This part takes a belt's pull and turns a cleaning roller that the user lifts out by tipping it. Datum: z 0 on the inner face of the drive's case, z away from the roller.

- Belt: 2 mm pitch, round teeth (2GT), 4 mm wide, from z 5.8 to 9.8. 24 teeth are needed. Belt load up to 30 N.
- Ball bearings: 12 x 18 x 4 from z 0 to 4, and 3 x 7 x 3 from z 11 to 14.
- The roller ends in a 7 mm square with 0.9 mm corners and a tapered tip, from z −2.8 to 3.6. It leaves at a tilt of 7°, far end first.
- 0.035 N m steady, 0.11 N m peak, 1400 rpm.
- Nothing on the far side keeps the belt from running outward.
- Fine dust at the roller's end.
- 60,000 a year.

Teeth, two bearing seats and a deep socket on one axis are best formed together, so they run true. I mould them in acetal, which is tough and keeps its size, parted at the flange.

The hub passes through the large bearing on a 12.03 mm press seat, against a shoulder at z 4. Inside it is the socket, 7.45 mm square and 11 mm deep. The play, and a mouth that flares at 8°, let the roller's square tip out. The wall at the socket's corners is 1.2 mm under the bearing and 0.8 mm at the mouth.

The 24 grooves end at a flange 17.4 mm across, which keeps the belt from running outward. Beyond it a 3.02 mm stub presses into the small bearing. That bearing takes about 17 of the 30 N, 1.5 mm from the stub's root: some 9 MPa in bending.

The part in build123d (millimetres):

```python
"""Roller pulley. It runs in a bearing on each side of the belt; its hub is the socket for the roller's square."""

import math
from build123d import *

DRAFT = 0.6  # degrees
CORE_X = (-65, 71)
TRAY_X = (-71.2, 75)
DRIVE_RIM = 11
BELT_PITCH = 2
BELT_W = 4
BELT_Z = 5.8
SMALL_PULLEY = 16
LARGE_PULLEY = 24
BELT_SPAN = 34.907
BELT_LAND = 0.254
BELT_TOOTH = [(0.216, 0.706), (0.481, 0.471), (0.68, 0)]


def polar(r, angle, at=(0, 0)):
    return at[0] + r * math.cos(math.radians(angle)), at[1] + r * math.sin(math.radians(angle))


def poly(*corners):
    """A polygon of (x, y) or (x, y, radius), as a function of how far it is grown."""
    points = [Vector(c[0], c[1]) for c in corners]
    turn = math.copysign(1, sum(a.cross(b).Z for a, b in zip(points, points[1:] + points[:1])))

    def wire(grow=0.0):
        bends = []
        for k, p in enumerate(points):
            a, b = (p - points[k - 1]).normalized(), (points[(k + 1) % len(points)] - p).normalized()
            p = p + Vector(a.Y + b.Y, -a.X - b.X) * (turn * grow / (1 + a.dot(b)))
            if len(corners[k]) == 2 or not corners[k][2]:
                bends.append((p,))
                continue
            r, half = max(corners[k][2] + grow * turn * math.copysign(1, a.cross(b).Z), 0.2), math.acos(a.dot(b)) / 2
            bends.append((p - a * r * math.tan(half), p + (b - a).normalized() * r * (1 / math.cos(half) - 1), p + b * r * math.tan(half)))
        edges = []
        for bend, following in zip(bends, bends[1:] + bends[:1]):
            edges += [Edge.make_three_point_arc(*bend)] if len(bend) > 1 else []
            edges.append(Edge.make_line(bend[-1], following[0]))
        return Wire(edges)

    return wire


def rect(x0, x1, y0, y1, r=0):
    return poly((x0, y0, r), (x1, y0, r), (x1, y1, r), (x0, y1, r))


def square(x, y, length, width, r=0):
    return rect(x - length / 2, x + length / 2, y - width / 2, y + width / 2, r)


def disc(x, y, d):
    return lambda grow=0.0: Wire.make_circle(d / 2 + grow, Plane((x, y, 0)))


def tapered(outline, z0, z1, grow=0.0, draft=DRAFT):
    """An outline drawn from z0 to z1; it narrows on the way by its draft."""
    first = outline(grow).moved(Pos(0, 0, z0))
    if not draft:
        return Solid.extrude(Face(first), (0, 0, z1 - z0))
    body = Solid.make_loft([first, outline(grow - abs(z1 - z0) * math.tan(math.radians(draft))).moved(Pos(0, 0, z1))], ruled=True)
    straight = [face for face in body.faces().filter_by(GeomType.BSPLINE) if not face.edges().filter_by(GeomType.CIRCLE)]
    planes = [Face(Wire.make_polygon([edge @ 0 for edge in face.outer_wire().order_edges()])) for face in straight]  # the loft's straight sides, as true planes
    return Solid(Shell([face for face in body.faces() if face not in straight] + planes)) if straight else body


def revolved(*profile, at=(0, 0)):
    """A section of (r, z) or (r, z, radius), turned about an upright axis."""
    return Solid.revolve(Plane.XZ * Face(poly(*profile)()), 360, Axis.Z).moved(Pos(*at))


def pad(outlines, z0, z1, grow=0.0, draft=DRAFT, on=(Location(),), twin=False, mode=Mode.ADD):
    """Extrudes outlines on the part that is being built; on: the planes that they lie on; twin: on the left side too."""
    solids = [tapered(o, z0, z1, grow, draft).moved(p) for o in (outlines if isinstance(outlines, list) else [outlines]) for p in on]
    add(solids + [s.mirror(Plane.YZ) for s in solids if twin], mode=mode)


def pocket(outlines, z0, z1, grow=0.0, draft=DRAFT, **where):
    pad(outlines, z0, z1, grow, draft, mode=Mode.SUBTRACT, **where)


DRIVE_SQUARE = 7
SOCKET_PLAY = 0.45
SQUARE_LEAD = 8
PULLEY_BEARING = (12, 18, 4)  # 6701


def pitch_radius(count):
    return count * BELT_PITCH / (2 * math.pi)


BELT_LEAN = math.asin((pitch_radius(LARGE_PULLEY) - pitch_radius(SMALL_PULLEY)) / BELT_SPAN)


def on_belt(s, h):
    """The point that lies s along the belt, clockwise from the top of the large pulley, and h outside its pitch line."""
    r1, r2, a = pitch_radius(LARGE_PULLEY), pitch_radius(SMALL_PULLEY), BELT_LEAN
    run, wrap = BELT_SPAN * math.cos(a), r2 * (math.pi - 2 * a)
    if s < run:
        return (r1 + h) * math.sin(a) + s * math.cos(a), (r1 + h) * math.cos(a) - s * math.sin(a)
    if s < run + wrap:
        return polar(r2 + h, math.degrees(math.pi / 2 - a - (s - run) / r2), (BELT_SPAN, 0))
    if s < 2 * run + wrap:
        return BELT_SPAN + (r2 + h) * math.sin(a) - (s - run - wrap) * math.cos(a), -(r2 + h) * math.cos(a) - (s - run - wrap) * math.sin(a)
    return polar(r1 + h, math.degrees(a - math.pi / 2 - (s - 2 * run - wrap) / r1))


def grooves(count, centre, tooth):
    """A 2GT pulley, with a groove where that tooth of the belt lies."""
    r, (x, y) = pitch_radius(count), on_belt((tooth + 0.5) * BELT_PITCH, 0)
    half = [(u + 0.05, -BELT_LAND - depth - 0.03) for u, depth in BELT_TOOTH]
    return poly(*[polar(r + h, math.degrees(math.atan2(y, x - centre) + (k * BELT_PITCH + u) / r)) for k in range(count) for u, h in [(-u, h) for u, h in half[::-1]] + half])


FLANGE_Z, SOCKET_MOUTH_Z = BELT_Z + BELT_W + 0.15, CORE_X[1] + 1.55 - TRAY_X[1]

(bore, _, width), socket = PULLEY_BEARING, square(0, 0, DRIVE_SQUARE + SOCKET_PLAY, DRIVE_SQUARE + SOCKET_PLAY, 1.1)
with BuildPart() as pulley:
    pad(grooves(LARGE_PULLEY, 0, 48), FLANGE_Z, BELT_Z - 0.5, 0.02)
    pad(disc(0, 0, 17.4), FLANGE_Z, FLANGE_Z + 0.8, draft=0)  # the belt's outer flange
    add(revolved((0, SOCKET_MOUTH_Z), (bore / 2 - 0.15, SOCKET_MOUTH_Z), (bore / 2 + 0.015, 1.1), (bore / 2 + 0.015, width), (bore / 2 + 0.45, width), (bore / 2 + 0.6, BELT_Z), (0, BELT_Z)))
    add(revolved((0, FLANGE_Z), (2.1, FLANGE_Z), (2.1, DRIVE_RIM), (1.51, DRIVE_RIM), (1.51, DRIVE_RIM + 2.8), (1.2, DRIVE_RIM + 3.3), (0, DRIVE_RIM + 3.3)))
    pocket(socket, SOCKET_MOUTH_Z + 1.8, FLANGE_Z - 1.4)
    pocket(socket, SOCKET_MOUTH_Z + 1.8, SOCKET_MOUTH_Z, draft=-SQUARE_LEAD)

result = pulley.part
```
